Needed: the upper housing of a three-jaw air gripper, 1,200 a year. It guides the jaws and the piston rod. Heights are from the gripper's base.

- Lower housing: 54 mm across, joint at 19.5; 37.92 mm spigot up to 24.8, with an O-ring at 22.2 that seals against this piece; M3 screws at -90, 30 and 150 degrees on a 44 mm circle, tips at 26; 3 mm dowel at radius 22.5, 180 degrees.
- Piston: stops against this piece at 25, with 483 N.
- Rod: 15.92 mm, sealed; its 30 mm head works between 36.5 and 53.3.
- Jaws at -90, 30 and 150 degrees: feet 13.94 × 5.94 mm, soles at 43.5, necks 8 mm wide, moving 4 mm outward. Each finger loads its jaw with 98 N at height 85.
- Closing air: M5 fitting at -110 degrees, outlet near radius 13 at 25.
- Rubber cover: 59 mm bore, 1.8 mm rib centred at 39.7.
- Centre plate: 47 × 1.9 mm, M2.5 screws at radius 18.5, at -30, 90 and 210 degrees.
- Switches, 4 mm round, and their leads: at radius 24.2, at 60 and 120 degrees, up to 37.

The finger's moment is 98 N × 38.5 mm = 3.8 N·m about the foot, so the slots need length. The head therefore grows to 60 mm across, and each slot runs from the 30.5 mm centre pocket to its rim.

The piece is turned from 6061-T6, its three T-slots are milled in one clamping so that they share a centre, and it is hard anodised for wear. The slots are 14 by 6 mm, which leaves the foot 0.06 mm of play in width and in height before coating. The ledges over the foot are 4.4 mm thick under the centre plate. Chamfered slot ends and flared mouths keep hard edges off the sliding faces. Where the slots' side walls meet the pocket, plain ends would leave six sharp upright corners for the feet to slide past. So each slot also widens toward the pocket, by 32 degrees a side from 14.4 mm off the axis, which breaks these corners by 0.4 mm before anodising.

An 11 mm wall between cylinder and pocket carries the 16 mm rod bore and its seal groove. Closing air enters from the side at height 30 and meets a drilling up from the piston side, so no plug is needed.

A 2 mm groove round the head holds the cover's rib. The centre plate drops into a recess and sits flush at 55.8.

The part in CadQuery (millimetres):

```python
"""Guide body."""

import math
import cadquery as cq

EDGE = 0.4  # broken edge
LEAD_IN = 0.8  # length of a lead-in that a seal passes
LEAD_IN_RISE = LEAD_IN * math.tan(math.radians(30))
DRILL_POINT = 140
RUN_OUT = 3  # pitches drilled beyond a blind thread
MOUTH = 0.3  # chamfer at the mouth of a tapped hole or the dowel's
BODY_D = 54
HEIGHT = 65
SEAM_Z = 19.5
SEAM_EDGE = 0.15
JAW_ANGLES = (-90, 30, 150)
LAND_ANGLES = tuple(angle + 60 for angle in JAW_ANGLES)
ROD_D = 16
PORT = (5, 0.8, 5.5)  # a thread's diameter, pitch and depth
PORT_FACE_D = 10
PORT_FACE_R = BODY_D / 2 - 1
PORT_SPREAD = 20
CLOSE_PORT_ANGLE, CLOSE_PORT_Z = JAW_ANGLES[0] - PORT_SPREAD, 30
AIRWAY_D = 2.5
AIRWAY_R = 13  # where the closing air comes down to the rod side
AIRWAY_PAST = 1  # the side drilling runs this far past the axis of the one it meets
CLOSE_AIRWAY_DEPTH = PORT_FACE_R - AIRWAY_R + AIRWAY_PAST
CEILING_Z = 25
DOWN_AIRWAY_DEPTH = CLOSE_PORT_Z - CEILING_Z + AIRWAY_D / 2 + EDGE
SPIGOT_D = 38
BOLT_CIRCLE_R = 22
PIN_D, PIN_DEPTH = 3, 5  # ISO 2338 dowel, and the depth of its hole
DOWEL_ANGLE = 180
DOWEL_R = 22.5  # leaves the spot drill room beside the spigot
DOWEL_SLIP_D = PIN_D + 0.1
BODY_SCREW = (3, 0.5, 8)  # tightened to 0.8 N m with threadlocker
SWITCH_ANGLES = (60, 120)
SWITCH_R = 24.2
ENTRY_W = 4.8
ENTRY_TOP_Z = 37
HEAD_D = 60
HEAD_Z, GUIDE_TOP_Z = 37.3, 55.8  # the cover's folds stay 0.5 above it through the stroke
HEAD_EDGE = 1  # lead-in for the cover's bead
BEAD_GROOVE_D, BEAD_GROOVE_Z, BEAD_GROOVE_W = 58.4, 38.7, 2
ROD_SEAL_ROOT, ROD_SEAL_W = 19.5, 2.5  # the O-ring groove's root diameter and width
ROD_SEAL_Z = 28.5
POCKET_D, POCKET_Z = 30.5, 36
SLOT_Z = 43.5  # floor of the T-slots
SLOT_W = 8.4  # clears the jaw's neck
SLOT_FOOT_W, SLOT_FOOT_H, SLOT_EDGE = 14, 6, 0.3  # guides the jaw's foot on all four sides
FLARE_R, FLARE = 27.5, 20  # from here a T-slot's mouth widens by so many degrees a side
THROAT_R, THROAT = 14.4, 32  # and from here inward its other end does, which breaks the upright corners at the pocket by EDGE
PLATE_D, PLATE_T = 47, 1.9
PLATE_SEAT_D = PLATE_D + 0.8
PLATE_Z = GUIDE_TOP_Z - PLATE_T
PLATE_SCREW = (2.5, 0.45, 6)  # tightened to 0.4 N m with threadlocker
PLATE_SCREW_R = 18.5
JAW_H = HEIGHT - SLOT_Z


def polar(radius, angle, z=0):
    return radius * math.cos(math.radians(angle)), radius * math.sin(math.radians(angle)), z


def point_length(d):
    return d / 2 / math.tan(math.radians(DRILL_POINT / 2))


def turned(points):
    """A turned piece, revolved from its half section; points are (diameter, height)."""
    return cq.Workplane("XZ").polyline([(d / 2, z) for d, z in points]).close().revolve(360, (0, 0, 0), (0, 1, 0))


def groove(rim, root, middle, width):
    """A square groove's corners in a half section, going up."""
    return [(rim, middle - width / 2), (root, middle - width / 2), (root, middle + width / 2), (rim, middle + width / 2)]


def eased(rim, root):
    """A shallow groove's corners in a half section, going up: it chamfers the ends of the T-slots' floors and roofs."""
    return [(rim, SLOT_Z - EDGE), (root, SLOT_Z), (root, SLOT_Z + SLOT_FOOT_H), (rim, SLOT_Z + SLOT_FOOT_H + EDGE)]


def drilled(d, depth, mouth=0):
    """A blind hole below z = 0, with the drill's point."""
    rim = [(d + 2 * mouth, 0), (d, -mouth)] if mouth else [(d, 0)]
    return turned([(0, 0), *rim, (d, -depth), (0, -depth - point_length(d))])


def tapped(d, pitch, depth):
    """A blind tapped hole below z = 0."""
    core = d - pitch
    core_depth = depth + RUN_OUT * pitch
    return turned([
        (0, 0), (d + 2 * MOUTH, 0), (d, -MOUTH), (d, -depth),
        (core, -depth), (core, -core_depth), (0, -core_depth - point_length(core))])


def upward(hole):
    """The same hole, above z = 0."""
    return hole.rotate((0, 0, 0), (1, 0, 0), 180)


def air_port(angle, z, airway_depth):
    """Spot face, thread and airway of one port."""
    return (
        cq.Workplane("XY").circle(PORT_FACE_D / 2).extrude(BODY_D / 2 - PORT_FACE_R + 1)
        .union(tapped(*PORT))
        .union(drilled(AIRWAY_D, airway_depth))
        .rotate((0, 0, 0), (0, 1, 0), 90)
        .translate((PORT_FACE_R, 0, z))
        .rotate((0, 0, 0), (0, 0, 1), angle)
    )


def funnel(width, start, angle, length):
    """A T-slot's lead-in: it runs along x, outward or (length < 0) inward, and widens from start on."""
    wide = width / 2 + abs(length) * math.tan(math.radians(angle))
    return (
        cq.Workplane("XY", origin=(0, 0, SLOT_Z))
        .polyline([(start, -width / 2), (start + length, -wide), (start + length, wide), (start, width / 2)])
        .close()
        .extrude(SLOT_FOOT_H)
    )


body = turned([
    (SPIGOT_D + 2 * LEAD_IN_RISE, SEAM_Z), (BODY_D - 2 * SEAM_EDGE, SEAM_Z), (BODY_D, SEAM_Z + SEAM_EDGE), (BODY_D, HEAD_Z),
    (HEAD_D - 2 * EDGE, HEAD_Z), (HEAD_D, HEAD_Z + EDGE), *groove(HEAD_D, BEAD_GROOVE_D, BEAD_GROOVE_Z + BEAD_GROOVE_W / 2, BEAD_GROOVE_W),
    *eased(HEAD_D, HEAD_D - 2 * EDGE), (HEAD_D, GUIDE_TOP_Z - HEAD_EDGE), (HEAD_D - 2 * HEAD_EDGE, GUIDE_TOP_Z),
    (PLATE_SEAT_D + 2 * EDGE, GUIDE_TOP_Z), (PLATE_SEAT_D, GUIDE_TOP_Z - EDGE), (PLATE_SEAT_D, PLATE_Z),
    (POCKET_D + 2 * EDGE, PLATE_Z), (POCKET_D, PLATE_Z - EDGE), *eased(POCKET_D, POCKET_D + 2 * EDGE)[::-1], (POCKET_D, POCKET_Z),
    (ROD_D + 2 * LEAD_IN_RISE, POCKET_Z), (ROD_D, POCKET_Z - LEAD_IN), *groove(ROD_D, ROD_SEAL_ROOT, ROD_SEAL_Z, ROD_SEAL_W)[::-1],
    (ROD_D, CEILING_Z + EDGE), (ROD_D + 2 * EDGE, CEILING_Z), (SPIGOT_D, CEILING_Z), (SPIGOT_D, SEAM_Z + LEAD_IN)])

# T-slots for the jaws
half_slot = [
    (SLOT_FOOT_W / 2, 0), (SLOT_FOOT_W / 2, SLOT_FOOT_H), (SLOT_W / 2 + SLOT_EDGE, SLOT_FOOT_H),
    (SLOT_W / 2, SLOT_FOOT_H + SLOT_EDGE), (SLOT_W / 2, JAW_H)]
slot = (
    cq.Workplane("YZ", origin=(0, 0, SLOT_Z))
    .polyline(half_slot + [(-x, y) for x, y in reversed(half_slot)])
    .close()
    .extrude(HEAD_D)
)
flare = funnel(SLOT_FOOT_W, FLARE_R, FLARE, HEAD_D / 2 - FLARE_R)
throat = funnel(SLOT_FOOT_W, THROAT_R, THROAT, -2 * EDGE)
for angle in JAW_ANGLES:
    for tool in (slot, flare, throat):
        body = body.cut(tool.rotate((0, 0, 0), (0, 0, 1), angle))
for angle in LAND_ANGLES:
    body = body.cut(tapped(*PLATE_SCREW).translate(polar(PLATE_SCREW_R, angle, PLATE_Z)))

# Joint face: body screws, dowel and the entries of the switch slots
for angle in JAW_ANGLES:
    body = body.cut(upward(tapped(*BODY_SCREW)).translate(polar(BOLT_CIRCLE_R, angle, SEAM_Z)))
body = body.cut(upward(drilled(DOWEL_SLIP_D, PIN_DEPTH, MOUTH)).translate(polar(DOWEL_R, DOWEL_ANGLE, SEAM_Z)))
entry = (
    cq.Workplane("XY", origin=(0, 0, SEAM_Z))
    .moveTo(SWITCH_R, -ENTRY_W / 2)
    .lineTo(SWITCH_R + ENTRY_W, -ENTRY_W / 2)
    .lineTo(SWITCH_R + ENTRY_W, ENTRY_W / 2)
    .lineTo(SWITCH_R, ENTRY_W / 2)
    .threePointArc((SWITCH_R - ENTRY_W / 2, 0), (SWITCH_R, -ENTRY_W / 2))
    .close()
    .extrude(ENTRY_TOP_Z - SEAM_Z)
)
for angle in SWITCH_ANGLES:
    body = body.cut(entry.rotate((0, 0, 0), (0, 0, 1), angle))

# Closing air: in from the side, then down to the rod side of the piston
body = body.cut(air_port(CLOSE_PORT_ANGLE, CLOSE_PORT_Z, CLOSE_AIRWAY_DEPTH))
body = body.cut(upward(drilled(AIRWAY_D, DOWN_AIRWAY_DEPTH)).translate(polar(AIRWAY_R, CLOSE_PORT_ANGLE, CEILING_Z)))

result = body
```
